A disconnector grips its flat contacts between two copper blades. One pin holds the pair together and carries the spring that presses them. Depths run from the contact's front face, rearward positive.

- Contacts are 8 mm thick. Both blades are 5 mm thick: the fixed one lies from 8 to 13 mm, the sprung one from −5 to 0.
- The fixed blade has a 6.6 mm hole. The sprung blade has a keyhole: a 10.6 mm eye and a 6.6 mm slot. It comes on from the rear before the pin joins the fixed blade.
- Off the contacts, the blades may close by 1.2 mm at most, or they would not ride on again.
- The compression spring has a 10.4 mm bore and is 16 mm outside. It presses on the sprung blade's front with about 420 N at a length of 17 mm.
- Dry SF6, no maintenance.
- 2,400 a year are wanted.

One turned pin does four jobs along its length. A 16 mm head, 3 mm thick, seats the spring at −22 mm, which gives the 17 mm working length. A 10 mm shank guides the coils.

Next comes a 6 mm neck from −6 to 1.2 mm, where the sprung blade floats in its slot. A 10 mm collar from 1.2 to 8 mm passes the keyhole's eye at assembly but not the slot. Its front shoulder stops the blade after 1.2 mm, and its rear shoulder bears on the fixed blade. The 6.6 mm tail goes through that blade and is riveted over, so nothing can work loose in a sealed tank. The program shows it riveted: it is turned straight, 6.5 mm thick and 8.6 mm long, which enters the hole and leaves enough steel for the 10 mm closing head.

Riveting asks for a soft steel: C10C, zinc plated. In service the neck carries only 420 / 28 = 15 MPa. But the pin must not stand on its head while it is riveted: the neck's 28 mm² would be crushed before the tail's 33 mm² spreads. The sprung blade leaves 7.2 − 5 = 2.2 mm of the neck free, so a slotted steel plate, 2 mm thick, goes between that blade and the collar, and a ring-shaped anvil carries the blade round the spring. The tail is spread by orbital riveting, which needs only a fraction of a press's force: to press the 10 mm closing head flat would take about 79 mm² × 500 MPa = 40 kN, and the copper blade under the plate would bend. The plate is then drawn out sideways. With a neck between two larger diameters, turning from bar is simpler than heading.

The part in FreeCAD (millimetres):

```python
"""Blade pin, drawn as riveted into the rear blade; its tail is turned straight. Its collar keeps the pair apart, and its head seats the spring."""

import FreeCAD as App
import Part
from FreeCAD import Vector

BAR = 8
BLADE_FOLLOW = 1.2
BLADE_T = 5
BLADE_HOLE = 6.6
BLADE_COLLAR = 10
BLADE_SPRING = 17


def turn(*profile):
    """Revolves a profile of (radius, place along the axis) about y."""
    points = [Vector(r, y, 0) for r, y in profile]
    face = Part.Face(Part.makePolygon(points + points[:1]))
    return face.revolve(Vector(0, 0, 0), Vector(0, 1, 0), 360)


def pin(start, *lands, edge=0.5):
    """A stepped round piece from start, each land (diameter, where it ends), with both ends chamfered."""
    rim = [(d / 2, at) for (d, end), begin in zip(lands, [start, *[land[1] for land in lands]]) for at in (begin, end)]
    (first, _), (last, end) = rim[0], rim[-1]
    return turn((0, start), (first - edge, start), (first, start + edge), *rim[1:-1], (last, end - edge), (last - edge, end), (0, end))


seat = -BLADE_T - BLADE_SPRING

result = pin(seat - 3, (16, seat), (BLADE_COLLAR, -BLADE_T - 1), (6, BLADE_FOLLOW), (BLADE_COLLAR, BAR), (BLADE_HOLE, BAR + BLADE_T), (BLADE_COLLAR, BAR + BLADE_T + 1.5))
Part.show(result)
```
